Round the root of a soldering tip there is a gap that lets in flux and solder. Close it, and pass the cap nut's clamping force on to the tip cartridge. Heights are from the tip's point. The copper tip is a cone up to 12 mm and a 7 mm cylinder above. The cartridge's steel collar, 12.5 mm across, has its underside at 19.2 mm. The nut's floor lies from 16.5 to 18 mm, with an 8.8 mm hole; above the floor the nut is 13 mm wide inside. Stay off the cone, which has to reach the joint. The tip runs at up to 450 °C. Operators take this piece off by hand, cold, at each tip change. Make 400 a year.

The piece is a thin flanged sleeve, turned from stainless steel 303, which stands the heat and conducts little of it to the nut. Its 7.1 mm bore leaves 0.05 mm round the copper, where the bare nut would leave 0.9 mm.

The flange is 12 mm across and 1.2 mm thick. It fills the space between the nut's floor and the cartridge's collar, so the nut turns against the sleeve and clamps the cartridge through it.

The body is 8.6 mm across and passes through the nut's hole with 0.1 mm all round. It starts at 12.5 mm, just above the tip's cone. Its last 2 mm taper to 7.6 mm, which slims it towards the joint. The wall there is only 0.25 mm at the edge, so a dropped sleeve can be dented.

The part in build123d (millimetres):

```python
"""Nose sleeve, flange up. Its lower end is at z = 0, 12.5 mm above the tip's point; sizes that end in _Z are heights from that point."""

from build123d import *

BREAK = 0.3  # broken edges and small lead-ins
NUT_Z = 16.5
NUT_WALL = 1.5
NOSE_Z, NOSE_D, NOSE_CONE, NOSE_BORE = 12.5, (7.6, 8.6), 2, 7.1
NOSE_FLANGE_D, NOSE_FLANGE_T = 12, 1.2
TIP_COLLAR_Z = NUT_Z + NUT_WALL + NOSE_FLANGE_T


def section(*points):
    """The half section of a round piece, from diameters and heights."""
    with BuildSketch(Plane.XZ) as half:
        Polygon(*[(d / 2, z) for d, z in points], align=None)
    return half.sketch


def round_tool(*points):
    with BuildPart() as tool:
        revolve(section(*points), Axis.Z)
    return tool.part


def bore(d, depth, lead=BREAK):
    """A flat-ended hole down from z = 0, with a lead-in."""
    return round_tool((0, 0), (d + 2 * lead, 0), (d, -lead), (d, -depth), (0, -depth))


flange, top = NUT_Z + NUT_WALL - NOSE_Z, TIP_COLLAR_Z - NOSE_Z
with BuildPart() as sleeve:
    revolve(section((0, 0), (NOSE_D[0], 0), (NOSE_D[1], NOSE_CONE), (NOSE_D[1], flange), (NOSE_FLANGE_D, flange), (NOSE_FLANGE_D, top), (0, top)), Axis.Z)
    with Locations((0, 0, top)):
        add(bore(NOSE_BORE, top), mode=Mode.SUBTRACT)

result = sleeve.part
```
